- Swings a 40 A breaker's line contact and turns the neutral carrier with it: 29° on a 2 mm steel shaft, 10,000 times.
- Datum: shaft axis (x, y on the carrier); z from the middle wall's centre toward the line side. The wall has a 6 mm hole.
- Neutral carrier: beyond the wall, from z -0.9; takes 7 N x 16 mm = 112 Nmm.
- Contact arm: bore 4.1, z 8.1 to 9.7, stopped at x 3.5. Its spring (diameter 3.6, 8.5 N when open, up to 17 N at on) ends at (6.5, 6.5).
- Trip lever: bore 4.2, z 9.8 to 14. Its spring (diameter 2) ends at (10.1, 7.0), z 13.5. Stop it at 77°, radius 13.3 to 14.5.
- Latch: 1.5 mm pin at (5.5, 8.3), latch from z 12.6, 34 N from the link. Limit its return.
- Opening spring: diameter 3.6, ends at (2.6, 5.3), z 3, and runs from there toward -20°. A rib on the wall, 1.2 mm behind that end, stops the carrier when open.
- Show green at 61° to 69°, radius about 14, z 7.6 to 12.6, when open; nothing at on.
- Live parts adjoin. 300,000 a year.

Two arms must move as one, with springs, latch and flag placed exactly round one shaft. A single moulding in glass-filled, flame-retardant PBT does this: it is stiff, insulates, and takes up little water.

- **Web:** a 1.6 mm web carries everything on its two faces, so the mould opens along the shaft.
- **Drive:** a 5.6 mm spigot with flats 4 mm apart passes the 6 mm hole and enters the neutral carrier by 3.6 mm. The flats carry the 112 Nmm.
- **Sleeve:** 4 mm in diameter, it bears both contact arm and trip lever.
- **Bore:** the long core needs draft, so the hole narrows from 2.46 to 2.12 mm. The last 2.4 mm is 2.1 mm and bears on the shaft right under the latch, where the link thrusts.
- **Contact spring's pocket:** its 1 mm side wall is also the arm's stop.
- **Latch:** a 4 mm post holds the pin, and a separate lug stops the latch when it is drawn back.
- **Flag:** a green rim from 54° to 77° fills the window when open. The 29° turn takes it out of sight. Its edge at 77° also stops the trip lever.

CAD program (build123d, mm):

```python
"""Line carrier. The origin is the brief's, but z runs the other way: the line side lies at negative z."""

from math import cos, radians, sin
from build123d import *

LINE = -1
DRAFT, PLAY, CUT = 0.6, 0.1, Mode.SUBTRACT
POLE = 8.9
MID = 0.7
SHAFT = (8, 46.5)
BORE = 2.1
SLEEVE_D = 4
BOSS_D = 5.8
CARRIER_HUB = 7.6
OPEN = 20
LATCH_PIVOT = (5.5, 8.3)
LATCH_X = 12.6
LATCH_PIN = 1.5
LATCH_SINK = 9.5
WEB_X, LEVER_X, FLAG_R, FLAG_EDGE = (5.2, 6.8), (11.6, 14), (13.3, 14.5), 77
ARM_T = 1.6
ARM_SEAT = (6.5, -0.5)
ARM_STOP = 3.5
LEVER_SEAT = (10.1, 0.3)
LEVER_SPRING_X = 13.5
OPENER = (8.6, 52.4, 3)
SPRINGS = {"contact": (0.55, 3.6, 6, 8.6, 7), "opening": (0.4, 3.6, 8, 13.8, 10.4), "lever": (0.2, 2, 9, 7.9, 6.7),
           "hammer": (0.5, 5, 8, 18.4, 11), "button": (0.35, 3, 6, 8.5, 6.5),
           "plunger": (0.28, 2.8, 9, 11.3, 7.5)}  # wire, outside diameter, active coils, free length, fitted length


def polar(r, angle, about=(0, 0)):
    return about[0] + r * cos(radians(angle)), about[1] + r * sin(radians(angle))


def figure(*corners):
    """A polygon; a third number rounds that corner."""
    with BuildSketch() as sketch:
        Polygon(*[c[:2] for c in corners], align=None)
        for c in corners:
            if c[2:]:
                fillet(sketch.vertices().sort_by_distance((*c[:2], 0))[0], c[2])
    return sketch.sketch


def box(h0, d0, h1, d1, *radius):
    return figure((h0, d0, *radius), (h1, d0, *radius), (h1, d1, *radius), (h0, d1, *radius))


def discs(diameter, *centres):
    with BuildSketch() as sketch:
        with Locations(*centres or [(0, 0)]):
            Circle(diameter / 2)
    return sketch.sketch


def sector(radii, start, end):
    wedge = discs(2 * radii[1]) & figure((0, 0), polar(20, start), polar(20, end))
    return wedge - discs(2 * radii[0]) if radii[0] else wedge


def pad(sketch, z0, z1, mode=Mode.ADD, plane=Plane.XY):
    """Extrudes a moulded feature from z0 to z1; a deep one narrows by the draft."""
    base, bodies = Plane((0, 0, z0), z_dir=(0, 0, z1 - z0)), []
    for face in sketch.faces():
        body = Solid.extrude(face.moved(Pos(0, 0, z0)), (0, 0, z1 - z0))
        flanks = [f for f in body.faces() if abs(f.normal_at().Z) < 0.5]
        bodies.append(plane.location * (body.draft(flanks, base, DRAFT) if abs(z1 - z0) > 3.01 else body))
    add(bodies, mode=mode)


def spring_seat(diameter):
    """A pocket for the end of a coil spring that leaves along +Y."""
    half = diameter / 2 + 0.2
    return box(-half - 1, -1.2, half + 1, 1.2) - box(-half, 0, half, 2)


def carrier(side, web):
    """Web, hub and the contact spring's pocket, whose side stops the arm."""
    a, b = ARM_SEAT[0], ARM_SEAT[1] + SPRINGS["contact"][4]
    with BuildPart() as part:
        pad(web + discs(CARRIER_HUB), side * WEB_X[0], side * WEB_X[1])
        pad(discs(CARRIER_HUB), side * WEB_X[0], side * (MID + 0.2))
        pad(discs(BOSS_D), side * WEB_X[1], side * (POLE - ARM_T / 2 - PLAY))
        pad(discs(SLEEVE_D), side * WEB_X[1], side * (LEVER_X[1] if side == LINE else POLE + ARM_T / 2 + PLAY))
        pad(figure((ARM_STOP, b - 2.5), (a + 3, b - 2.5), (a + 3, b + 1.2, 1.2), (ARM_STOP, b + 1.2)) - box(a - 2, 0, a + 2, b), side * WEB_X[1], side * 10.9)
    return part.part


def spigot(diameter=5.6, flats=4):
    return discs(diameter) & box(-4, -flats / 2, 4, flats / 2)


web = discs(2 * FLAG_R[1]) & figure((0, -3), (11.9, 2), (11.9, 7.5), polar(16, 46), polar(16, 54), polar(16, FLAG_EDGE), (1, 10), (0, 3))
seat = (LEVER_SEAT[0], LEVER_SEAT[1] + SPRINGS["lever"][4])
opener = Rot(0, 0, -OPEN) * Pos(OPENER[0] - SHAFT[0], OPENER[1] - SHAFT[1]) * Rot(0, 0, -90) * spring_seat(SPRINGS["opening"][1])
with BuildPart() as part:
    add(carrier(LINE, web))
    pad(sector(FLAG_R, 54, FLAG_EDGE) + (discs(4, LATCH_PIVOT) & box(0, 7, 9, 12)), -WEB_X[1], PLAY - LATCH_X)  # green flag and latch post
    pad(Pos(seat) * figure((-1.8, -1.2), (1.8, -1.2), (1.8, 1, 1), (-1.8, 1)), -WEB_X[1], -LEVER_SPRING_X - 0.9)  # the lever spring's pocket
    pad(Pos(seat) * box(-1.05, -2, 1.05, 0), -LEVER_SPRING_X - 0.9, -LEVER_SPRING_X + 1.1, CUT)
    pad(sector((11.7, 14), 71, 76.5), -WEB_X[1], -LEVER_X[1])  # stop for the latch drawn back
    pad(opener, -WEB_X[0], -1.1)
    pad(spigot(), -MID - 0.2, 4.5)
    chamfer(part.edges().group_by(Axis.Z)[-1], 0.3)
    pad(discs(BORE), -LEVER_X[1], -LEVER_X[0], CUT)  # it bears on the shaft right under the latch
    pad(discs(BORE + 0.36), 4.5, -LEVER_X[0], CUT)
    pad(discs(LATCH_PIN + PLAY, LATCH_PIVOT), PLAY - LATCH_X, -LATCH_SINK, CUT)
    pad(discs(2.4, LATCH_PIVOT), -1, -LATCH_SINK, CUT)

result = part.part
```
